Behind an opening 84 mm wide and 104 mm high in a robot's 3 mm ABS wall sits the part that carries a small hinged flap and holds it shut; each of the 200 robots a year has one. From the opening's middle on the outer face, x rearward, the flap turns on two 3 mm pins on an upright axis at x 28, 6.5 mm inward; its lugs end 51.4 mm above and below the middle, the pins reach on to 59.6 mm, and a 1 mm O-ring on each must be squeezed there as a friction brake. While opening, the flap's rear edge sweeps to x 42.3 behind the wall, its 6 × 2 mm magnet meets a mate at x 4, 45 mm below the middle and 3 mm inward, and a filter bowl 32 mm across must come out through the middle.

Pivot bores, a magnet seat and a flat bonding face have to sit in exact relation, in a shape too thin for machining to pay. Powder-printed PA12 makes them in one piece.

The frame is 104 × 122 mm and 3.5 mm thick, so it laps the wall by 7 to 10 mm for the glue. Its opening runs to x 45 at the rear, which clears the flap's sweep by 2.7 mm.

Bosses 7.5 mm long begin 52.2 mm from the middle. That leaves 0.8 mm to the flap's lugs, so each 1 mm O-ring is squeezed by a fifth and brakes the flap at any angle. The bores are 3.3 mm, and the 3 mm pins turn in them.

A tab in the lower edge holds the magnet in a pocket 6.1 mm across and 2 mm deep. It ends 39 mm below the middle, well clear of the bowl.

CAD program (build123d, mm):

```python
"""Flap frame. The origin is the opening's middle on the wall's inner face, 3 mm inward of the outer face; x points rearward, y up, z outward."""

from build123d import *

WALL = 3
FLAP = (84, 104)
FLAP_GAP = 0.6
FLAP_PIVOT = (FLAP[0] / 2 - 14, -6.5)
FLAP_CATCH = (4, 7 - FLAP[1] / 2)
FLAP_LUG, FLAP_RING = FLAP[1] / 2 - FLAP_GAP, 0.8  # a 1 mm O-ring is squeezed between each lug and the frame
DOWN = (Align.CENTER, Align.CENTER, Align.MAX)

boss, pivot = FLAP_LUG + FLAP_RING, (FLAP_PIVOT[0], FLAP_PIVOT[1] + WALL)
with BuildPart() as frame:
    with BuildSketch():
        RectangleRounded(FLAP[0] + 20, FLAP[1] + 18, 6)
        with Locations((1.5, 0)):
            RectangleRounded(FLAP[0] + 3, 2 * boss, 2, mode=Mode.SUBTRACT)
        with Locations((FLAP_CATCH[0] + 7, FLAP_CATCH[1] + 6)):
            RectangleRounded(56, 18, 3, align=(Align.MAX, Align.MAX))
    extrude(amount=-3.5)
    with BuildSketch(Plane.XZ.offset(boss), Plane.XZ.offset(-boss - 7.5)):
        with Locations(pivot):
            Circle(3.4)
    extrude(amount=7.5)
    with Locations((pivot[0], 0, pivot[1])):
        Cylinder(1.65, FLAP[1] + 20, rotation=(90, 0, 0), mode=Mode.SUBTRACT)
    with Locations(FLAP_CATCH):
        Cylinder(3.05, 2, align=DOWN, mode=Mode.SUBTRACT)

result = frame.part
```
